At the tip of an assembly arm a screwdriver slides 75 mm up and down. You design the body that joins slide and arm. The tip's face is x = 0, its bolt pattern's middle z = 0: four M5 on 25 x 100, a Ø5 pin at y -12.5 and a diamond pin with a Ø4 head at y 12.5. A 15 mm wide steel rail, with six M3 at 40 pitch, seats at x -8, from z -122 to 96. Its carriages are 32 wide, with their underside at x -12. The air cylinder's M22 nose points down at x -44, its shoulder at z 107; it pushes up on your part with 157 N. Grease nipples must be reached from the -y side at x -21, z 33 and -68. A junction block needs two M4 on the +y side, at x -18, z 49 and 81. A catch plate needs two M4 from below, at x -4, y ±5.5, z -123. Indoor use; 12 yearly.

The rail is only as straight as its seat, so the seat, its ledge and the pin holes are milled in one set-up, from one block. C45 expands like the steel rail, and holds M3 threads in a thin floor; at twelve a year a casting would save little.

The body is a channel, 48 mm wide outside and 35 inside. Its floor is just 8 mm thick under the rail, and two 6.5 mm cheeks stiffen it and shield the carriages, with 1.5 mm to spare on each side. A 2 mm ledge beside the seat sets the rail's direction. The M5 heads are sunk so that the carriages pass 1 mm above them.

A 10 mm shelf across the top takes the cylinder's nose in a Ø22.2 hole. It overhangs the cheeks by 14 mm to the cylinder's axis, so 157 N bends it with about 3 MPa. The near cheek has two threaded ports opposite the nipples. Below the cheeks the body tapers to a 20 mm foot with the catch plate's threads.

The model, in CadQuery:

```python
"""Carrier. The origin lies back in the arm: the tip's face is at x = -168, and its bolt pattern's middle at z = -7."""

import cadquery as cq

STROKE = 75
CLEARANCE = {3: 3.4, 4: 4.5, 5: 5.5, 6: 6.6, 8: 9, 10: 11, 12: 14}
PITCH = {3: 0.5, 4: 0.7, 5: 0.8, 6: 1, 8: 1.25, 10: 1.5, 12: 1.75}
RAIL_STOP_TAP = (4, 9)
LINK2_LOW = -72
LINK2_TOP = 58
LINK2_MID = (LINK2_LOW + LINK2_TOP) / 2
LINK2_TIP = -168
JUNCTION_PITCH = 32
CARRIER_FRONT, CARRIER_W, CARRIER_FOOT, CARRIER_LOW, CARRIER_TOP, SHELF_T, SHELF_R = -198, 48, -130, -117, 100, 10, 15
CARRIER_FLOOR, CARRIER_LEDGE, CHANNEL_W, CHANNEL_CORNER, CARRIER_FOOT_W = -176, 2, 35, 6, 20  # the rail lies between two cheeks, against a ledge
RAIL_Z = (-129, 89)
RAIL_W = 15
RAIL_PITCH = 40
RAIL_SCREWS = 6
RAIL_STOP_SCREW = (-172, 5.5)
CARRIAGE_Z = (57, -31)
CARRIAGE_L = (42.1, 26.7)
NIPPLE_H = 13
NIPPLE_OFF = 10
ROD_X = -212
NOSE_THREAD = 22
NOSE_HOLE = NOSE_THREAD + 0.2
TIP_Y, TIP_SEAT_X, TIP_SEAT_D = 12.5, -174, 9
TIP_SCREWS = [(y, LINK2_MID + z) for z in (-50, 50) for y in (-TIP_Y, TIP_Y)]
TIP_DOWELS = [(y, LINK2_MID) for y in (-TIP_Y, TIP_Y)]
TIP_PIN = (5, 16)
DIAMOND_D = 4
CARRIER_PIN_HOLES = list(zip((TIP_PIN[0], DIAMOND_D), TIP_DOWELS))
GREASE_PORT_Z = (round(CARRIAGE_Z[0] - CARRIAGE_L[0] / 2 - NIPPLE_OFF), round(CARRIAGE_Z[1] + CARRIAGE_L[0] / 2 + NIPPLE_OFF - STROKE))
TOOL_JUNCTION = (-186, 58)


def drilled_depth(d, depth):
    """How deep the tap drill goes under a thread of that depth."""
    return depth + 2 * PITCH[d]


def tapped(d, depth):
    """A blind tapped hole above z = 0: the thread, the rest of the drilled hole, and the drill's point."""
    core, deep = (d - PITCH[d]) / 2, drilled_depth(d, depth)
    return (
        cq.Workplane("XZ")
        .polyline([(0, 0), (d / 2, 0), (d / 2, depth), (core, depth), (core, deep), (0, deep + 0.36 * core)])
        .close()
        .revolve(360, (0, 0), (0, 1))
    )


SHELF_LOW, SHELF_FRONT, CHEEK_T = CARRIER_TOP - SHELF_T, ROD_X - SHELF_R, (CARRIER_W - CHANNEL_W) / 2
wall, start = CHANNEL_W / 2, CARRIER_FOOT - 2 * CHANNEL_CORNER

# the carrier from the front: below the cheeks it tapers to a foot under the rail's end
half = [(CARRIER_TOP, CARRIER_W / 2), (CARRIER_LOW + CHEEK_T, CARRIER_W / 2), (CARRIER_FOOT, CARRIER_FOOT_W / 2)]
carrier = (
    cq.Workplane("ZY", origin=(LINK2_TIP, 0, 0))
    .polyline(half + [(z, -y) for z, y in half[::-1]])
    .close()
    .extrude(LINK2_TIP - CARRIER_FRONT)
    .edges("|X").edges(">>Z[-2]").fillet(10)
    .edges("|X").edges("<Z").fillet(3)
)

channel = (
    cq.Workplane("ZY", origin=(CARRIER_FLOOR - CARRIER_LEDGE, 0, 0))
    .center((start + SHELF_LOW) / 2, 0)
    .rect(SHELF_LOW - start, CHANNEL_W)
    .extrude(CARRIER_W)
    .edges("|X").fillet(CHANNEL_CORNER)
)

# the rail's seat, with the ledge along one side
seat = (
    cq.Workplane("ZY", origin=(CARRIER_FLOOR, 0, 0))
    .center((start + SHELF_LOW) / 2, (RAIL_W / 2 - wall) / 2)
    .rect(SHELF_LOW - start, RAIL_W / 2 + wall)
    .extrude(CARRIER_LEDGE)
    .edges("|X").fillet(CHANNEL_CORNER)
)
seat_end = (
    cq.Workplane("ZY", origin=(CARRIER_FLOOR, 0, SHELF_LOW - CHANNEL_CORNER))
    .slot2D(CHANNEL_W, 2 * CHANNEL_CORNER, 90)
    .extrude(CARRIER_LEDGE)
)

shelf = cq.Workplane("XY", origin=(SHELF_FRONT, -CARRIER_W / 2, SHELF_LOW)).box(
    CARRIER_FRONT - SHELF_FRONT, CARRIER_W, SHELF_T, centered=False
)

carrier = carrier.cut(channel).cut(seat.union(seat_end)).union(shelf)

# nose, rail screws and tip screws
carrier = (
    carrier
    .copyWorkplane(cq.Workplane("XY", origin=(ROD_X, 0, CARRIER_TOP)))
    .hole(NOSE_HOLE, SHELF_T)
    .copyWorkplane(cq.Workplane("ZY", origin=(CARRIER_FLOOR, 0, sum(RAIL_Z) / 2)))
    .rarray(RAIL_PITCH, 1, RAIL_SCREWS, 1)
    .hole(3)
    .copyWorkplane(cq.Workplane("ZY", origin=(TIP_SEAT_X - 8, 0, 0)))
    .pushPoints([(z, y) for y, z in TIP_SCREWS])
    .cboreHole(CLEARANCE[5], TIP_SEAT_D, 8)
)

for d, place in CARRIER_PIN_HOLES:
    carrier = (
        carrier.copyWorkplane(cq.Workplane("YZ", origin=(LINK2_TIP, 0, 0)))
        .pushPoints([place])
        .hole(d, 12)
    )

for side in (-1, 1):
    carrier = carrier.cut(tapped(*RAIL_STOP_TAP).translate((RAIL_STOP_SCREW[0], side * RAIL_STOP_SCREW[1], CARRIER_FOOT)))

# grease ports through one cheek, the tool junction's holes through the other
for d, z in zip((6, 8), GREASE_PORT_Z):
    carrier = carrier.copyWorkplane(
        cq.Workplane("XZ", origin=(CARRIER_FLOOR - NIPPLE_H, -CARRIER_W / 2, z))
    ).hole(d, CHEEK_T)

carrier = (
    carrier.copyWorkplane(cq.Workplane("ZX", origin=(TOOL_JUNCTION[0], CARRIER_W / 2, TOOL_JUNCTION[1])))
    .rarray(JUNCTION_PITCH, 1, 2, 1)
    .hole(4, CHEEK_T)
)

result = carrier
```
